Lid for the terminal box of a motor in a food plant. Electricians open it to connect the supply. Heights are from the box's rim.

- Box: 93 mm square outside, with corners of 6 mm radius. Its room is 86 mm across, with a lug in each corner that reaches 7 mm round its screw's centre.
- Each lug has an M5 thread, 11 mm deep, at ±39.5 mm both ways. The screws are M5 × 30 mm with socket heads.
- Cable entry pads on the box's sides begin 6 mm below the rim and must stay free.
- The wires need at least 20 mm of free height above the rim.
- The lid may rise 40 mm.
- It must be earthed through the box.
- Hot jets and caustic foam strike it from all sides, and no water may stand on it.
- 5,000 a year.

Water must run off and must not get in, and the metal must touch the box. At this volume a die-cast lid in A380 gives the arched top, the seal groove and the screw holes in one shot.

The top is crowned by 7 mm and ends 32 mm above the rim, or 33.5 mm at a raised band. Beside the band the wall is 2.5 mm thick, which leaves the wires 23 mm at the edges and more in the middle. A skirt reaches 3 mm down over the box, so jets do not hit the joint straight on, and it stays clear of the entry pads.

The groove runs inside the four screws, so their holes need no seals. It is 1.5 mm deep for a 2 mm cord, a squeeze of 25 per cent when the faces meet. Those faces stay unpainted and earth the lid. The heads sit 21 mm up in corner pockets that are open outward and drain, with 9 mm of thread in the box. Their 4 mm hexagon sockets face up and would hold water some 2.5 mm deep, so each is closed with a domed push-in cap of polyethylene, no wider than the 8.5 mm head. The caps are bought and go in once the screws are tight. Electricians must prise them out to open the lid and push them, or new ones, in again afterwards.

The part in build123d (millimetres):

```python
"""Box lid. z = 0 is the skirt's lower edge; the box's rim lies at z = 3."""

import functools
import math
from build123d import *

CLEARANCE = {3: 3.4, 4: 4.5, 5: 5.5, 6: 6.6, 8: 9, 10: 11}
CORD_GROOVE = (2.7, 1.5)
BOX_DRAFT = 1.5
BOX_W = 93
BOX_CORNER = 6
LID_W, LID_TOP_W, LID_H, LID_CROWN, LID_WALL, LID_SEAT = 97, 90, 28, 7, 2.5, 24
LID_BAND_Y = (-15, 30)
LID_BAND = 1.5
LID_RIB_YS = (-22, -29)
LID_SCREW = 5
LID_SCREW_AT = 39.5
LID_SKIRT = 3
PILOT_PLAY = 0.3
BOX_ROOM = (43, 43)
ROOM_CORNER = 2.5
LID_RING_AT = 2.3
LID_LUG = 8


def tan(degrees):
    return math.tan(math.radians(degrees))


def corners(x, y):
    return [(-x, -y), (x, -y), (x, y), (-x, y)]


def outline(points, plane=Plane.XY):
    """A polygon; a third number rounds that corner."""
    with BuildSketch() as sketch:
        Polygon(*[p[:2] for p in points], align=None)
        for x, y, radius in (p for p in points if len(p) == 3):
            fillet(sketch.vertices().sort_by_distance((x, y, 0))[0], radius)
    return plane * sketch.sketch


def turned(points):
    """The body of revolution about z of a half section given as radius and height."""
    with BuildPart() as body:
        revolve(outline(points, Plane.XZ), Axis.Z)
    return body.part


def mirrored(half):
    """A whole outline from its right half."""
    return half + [(-p[0], *p[1:]) for p in reversed(half)]


LID_SCREWS = corners(LID_SCREW_AT, LID_SCREW_AT)


def tapered(long, wide, corner, low, high, draft=BOX_DRAFT, at=(0, 0)):
    """A rounded block that has the given size at `high` and narrows toward `low`."""
    less = abs(high - low) * tan(draft)
    with BuildPart() as block:
        for z, inset in ((high, 0), (low, less)):
            with BuildSketch(Plane.XY.offset(z)):
                with Locations(at):
                    RectangleRounded(long - 2 * inset, wide - 2 * inset, corner - inset)
        loft(ruled=True)
    return block.part


def post(d, low, high, draft=2):
    """A boss that is d across at `high` and widens toward `low`."""
    return turned([(0, low), (d / 2 + abs(high - low) * tan(draft), low), (d / 2, high), (0, high)])


def lugged(half, screw_at, lug, grow=0):
    """The outline of a room that leaves a lug in each corner for a screw, grown all round."""
    (x, y), (a, b), r = (size + grow for size in half), (at - lug + grow for at in screw_at), ROOM_CORNER + grow
    return outline(mirrored([(a, -y, r), (a, -b, lug - grow), (x, -b, r), (x, b, r), (a, b, lug - grow), (a, y, r)]))


def lofted(*sections):
    """Straight sides between flat outlines, each given with its height."""
    with BuildPart() as body:
        loft([Pos(0, 0, z) * shape for shape, z in sections], ruled=True)
    return body.part


def lugged_room(half, screw_at, lug, mouth, floor, draft):
    return lofted((lugged(half, screw_at, lug), mouth), (lugged(half, screw_at, lug, -abs(floor - mouth) * tan(draft)), floor))


def rounded(size, corner, grow=0):
    with BuildSketch() as sketch:
        RectangleRounded(size[0] + 2 * grow, size[1] + 2 * grow, corner + grow)
    return sketch.sketch


def lid_ring_line(grow=0):
    """It passes inside the four screws."""
    return lugged(BOX_ROOM, LID_SCREWS[2], LID_LUG, LID_RING_AT + grow)


def cord_groove(line, face, way):
    """The cast groove of an O-ring along this line, sunk from a face upward (1) or downward (-1)."""
    wide, deep = CORD_GROOVE
    outer, inner = (lofted((line(side * (wide / 2 + 0.1)), face), (line(side * (wide / 2 - 0.1)), face + way * deep)) for side in (1, -1))
    with BuildPart() as groove:
        add(outer)
        add(inner, mode=Mode.SUBTRACT)
    return groove.part


def crown(rise):
    """All that lies under the lid's arched top, lifted by rise."""
    half = LID_TOP_W / 2
    radius = (half**2 + LID_CROWN**2) / (2 * LID_CROWN)
    with BuildPart() as arch:
        with Locations((0, 0, LID_H + LID_CROWN - radius)):
            Cylinder(radius + rise, 2 * LID_W, rotation=(90, 0, 0))
    return arch.part


@functools.cache
def lid_casting():
    """The lid without its screw holes."""
    lean, top = math.degrees(math.atan((LID_W - LID_TOP_W) / 2 / LID_H)), LID_H + LID_CROWN + 4
    with BuildPart() as lid:
        add(tapered(LID_W, LID_W, BOX_CORNER + 2.5, top, 0, lean))
        add(crown(0), mode=Mode.INTERSECT)
        fillet(lid.faces().sort_by(Axis.Z)[-1].edges(), 2)
        with BuildPart() as band:
            add(tapered(LID_W + 2 * LID_BAND, LID_BAND_Y[1] - LID_BAND_Y[0] + 6, 7, top, 0, lean - 0.5, (0, sum(LID_BAND_Y) / 2)))
            add(crown(LID_BAND), mode=Mode.INTERSECT)
            fillet(band.faces().sort_by(Axis.Z)[-1].edges(), 1.2)
        for y in LID_RIB_YS:
            with BuildPart() as rib:
                add(tapered(LID_TOP_W - 6, 4.5, 2.2, top, LID_H - 2, 5, (0, y)))
                add(crown(1), mode=Mode.INTERSECT)
        with BuildPart(mode=Mode.SUBTRACT) as room:
            add(lugged_room(BOX_ROOM, LID_SCREWS[2], LID_LUG, LID_SKIRT, top, 2))
            add(crown(-LID_WALL), mode=Mode.INTERSECT)
        add(lofted(*[(rounded((BOX_W, BOX_W), BOX_CORNER, play), z) for play, z in ((2 * PILOT_PLAY, 0), (PILOT_PLAY, LID_SKIRT))]), mode=Mode.SUBTRACT)
        add(cord_groove(lid_ring_line, LID_SKIRT, 1), mode=Mode.SUBTRACT)
        for x, y in LID_SCREWS:  # open corner pockets for the screw heads, which drain; a bought cap closes each head's socket
            add(tapered(22, 22, 5.5, LID_SEAT, top, 3, (x + math.copysign(5, x), y + math.copysign(5, y))), mode=Mode.SUBTRACT)
    return lid.part


def lid_holes():
    return [Pos(x, y) * post(CLEARANCE[LID_SCREW], LID_SKIRT, LID_SEAT, BOX_DRAFT) for x, y in LID_SCREWS]


with BuildPart() as lid:
    add(lid_casting())
    add(lid_holes(), mode=Mode.SUBTRACT)

result = lid.part
```
